The bed of a sheet laser cutter stands on two rows of legs, and this part ties one pair of legs together below the cutting field, where hot slag falls. With z from the shop floor, the legs' flat inner faces are 1,840 mm apart and 126 mm wide between their rounded corners; a fume duct hangs from the part with its roof at z = 310 mm, 10 to 155 mm from one leg, and a 3 mm slag shield passes over it, its top face sloping at 38° from z = 510 mm, 80 mm behind the legs' centre line, to z = 408 mm, 50 mm in front of it. A pallet wheel can put 1.7 kN on a track 149 mm inside a leg's centre, which tries to lean the leg inward, and the finished bed is annealed as a whole; 100 pieces are needed a year.

The shield decides the height. I use 100 x 100 x 8 mm hollow section in S235, sawn square to 1,840 mm and welded between the legs, with its underside at z = 310 mm to carry the duct. Its top is then at 410 mm. A square front corner would stick through the shield, but the section's 12 mm corner radius passes under it with about 0.6 mm to spare. That holds at nominal size only: a section 1 mm oversize, which the rolling tolerance of 1% allows, would stand about 0.5 mm into the shield. So the shield is tried on before it is welded, and where it touches, the corner is ground back by up to 1 mm, which the 8 mm wall can spare.

The low section is strong enough. If it took the wheel's whole moment, 1,700 N x 149 mm = 253 N m, on a section modulus of about 80 cm³, it would see about 3 MPa. Beyond sawing, the section needs only one drilled hole, and it welds readily to the legs.

The welds close both ends, so the air inside would build up pressure during annealing. A 7 mm vent lets it out. The vent is in the bottom wall, where falling slag cannot enter.

The part in build123d (millimetres):

```python
"""Low cross beam."""

import math
from build123d import *

VENT = 7
BED_IN = 920
TIE_W = 100
CROSS_Z0 = 310
UP = (0, 0, 1)
FRONT = (1, 0, 0)
FAR = (0, 1, 0)
CUT = Mode.SUBTRACT


def outline(points):
    """A sketch through the corners (u, v) or (u, v, radius)."""
    with BuildSketch(mode=Mode.PRIVATE) as sketch:
        if all(len(p) == 2 for p in points):
            Polygon(*points, align=None)
        else:
            turns = []
            for before, (u, v, *radius), after in zip(points[-1:] + points[:-1], points, points[1:] + points[:1]):
                corner = Vector(u, v)
                if radius:
                    a, b = (Vector(*before[:2]) - corner).normalized(), (Vector(*after[:2]) - corner).normalized()
                    half, r = math.acos(a.dot(b)) / 2, radius[0]
                    turns.append([corner + a * (r / math.tan(half)), corner + (a + b).normalized() * (r / math.sin(half) - r), corner + b * (r / math.tan(half))])
                else:
                    turns.append([corner])
            with BuildLine():
                for turn, following in zip(turns, turns[1:] + turns[:1]):
                    if len(turn) == 3:
                        ThreePointArc(*turn)
                    Line(turn[-1], following[0])
            make_face()
    return sketch.sketch


def rectangle(u0, u1, v0, v1, *radius):
    return [(u0, v0, *radius), (u1, v0, *radius), (u1, v1, *radius), (u0, v1, *radius)]


def prism(axis, start, end, section, mode=Mode.ADD):
    """Extrudes a section along an axis; (u, v) are (y, z) along X, (x, z) along Y and (x, y) along Z."""
    plane, way = {"X": (Plane.YZ.offset(start), FRONT), "Y": (Plane.XZ.offset(-start), FAR), "Z": (Plane.XY.offset(start), UP)}[axis]
    extrude(plane * (outline(section) if isinstance(section, list) else section), amount=end - start, dir=way, mode=mode)


def rounds(axis, start, end, d, centres=((0, 0),), mode=Mode.ADD):
    """Cylinders along an axis, at the centres (u, v)."""
    mid = (start + end) / 2
    with Locations(*[{"X": Location((mid, u, v), (0, 90, 0)), "Y": Location((u, mid, v), (90, 0, 0)), "Z": Pos(u, v, mid)}[axis] for u, v in centres]):
        Cylinder(d / 2, abs(end - start), mode=mode)


def bores(axis, start, end, d, centres=((0, 0),)):
    rounds(axis, start, end, d, centres, CUT)


def box_tube(axis, start, end, u0, u1, v0, v1, wall):
    """A hollow section to EN 10210, with corners of 1.5 walls."""
    prism(axis, start, end, rectangle(u0, u1, v0, v1, 1.5 * wall))
    prism(axis, start, end, rectangle(u0 + wall, u1 - wall, v0 + wall, v1 - wall, 0.5 * wall), CUT)


LOW_BEAM_Z1 = CROSS_Z0 + TIE_W
top = LOW_BEAM_Z1

with BuildPart() as beam:
    box_tube("Y", -BED_IN, BED_IN, -TIE_W / 2, TIE_W / 2, CROSS_Z0, top, 8)
    bores("Z", CROSS_Z0, CROSS_Z0 + 10, VENT)

result = beam.part
```
